- Upright at a front corner of a wheeled sheet-metal cabinet of about 190 kg. It ties floor and door header together, and at the latch side the door shuts against it.
- Datum: the floor's upper face. The header's underside is 973 mm above it.
- The side wall, 2 mm sheet, runs along its outer face.
- At the latch side the closed door's rim ends 22 mm behind the front, and the latch's cam swings in at 52 mm and grips from behind. The latch's barrel, which reaches 24 mm behind the front, comes within 36 mm of the side wall.
- It is welded to floor and header, both 6 mm plate, and powder coated with the frame.
- Two in each cabinet, 400 a year.

Door rim and latch cam leave exactly 30 mm from front to back, and the latch's barrel leaves 36 mm across. A 30 mm square tube fits that space: the door closes on its front face and the cam pulls on its rear one. An angle section would need an extra lip for the cam.

The wall is 2 mm, and only its ends are welded, to plate three times as thick. The welder therefore aims the arc at the floor or header and lets the pool run onto the tube, or the thin wall burns through. The section is about 220 mm². Even if the full 190 kg stood on one post, that would be 1,860 / 220 = 8.5 MPa, so strength asks for nothing more.

S235 tube is sawn square to 973 mm and needs no other work, because floor and header butt on its ends. That also makes left and right the same piece.

CAD program (CadQuery, mm):

```python
"""Front post."""

import cadquery as cq

CAB_Z = (105, 1162)
SHEET = 2
FLOOR_T = 6
POST_TUBE = 30
FLOOR_TOP, HEADER_Z = CAB_Z[0] + FLOOR_T, 1084
CAB_POST_LENGTH = HEADER_Z - FLOOR_TOP
CAB_POST_R = 3

bore = (
    cq.Workplane("XY")
    .rect(POST_TUBE - 2 * SHEET, POST_TUBE - 2 * SHEET)
    .extrude(CAB_POST_LENGTH)
    .edges("|Z")
    .fillet(CAB_POST_R - SHEET)
)

result = (
    cq.Workplane("XY")
    .rect(POST_TUBE, POST_TUBE)
    .extrude(CAB_POST_LENGTH)
    .edges("|Z")
    .fillet(CAB_POST_R)
    .cut(bore)
)
```
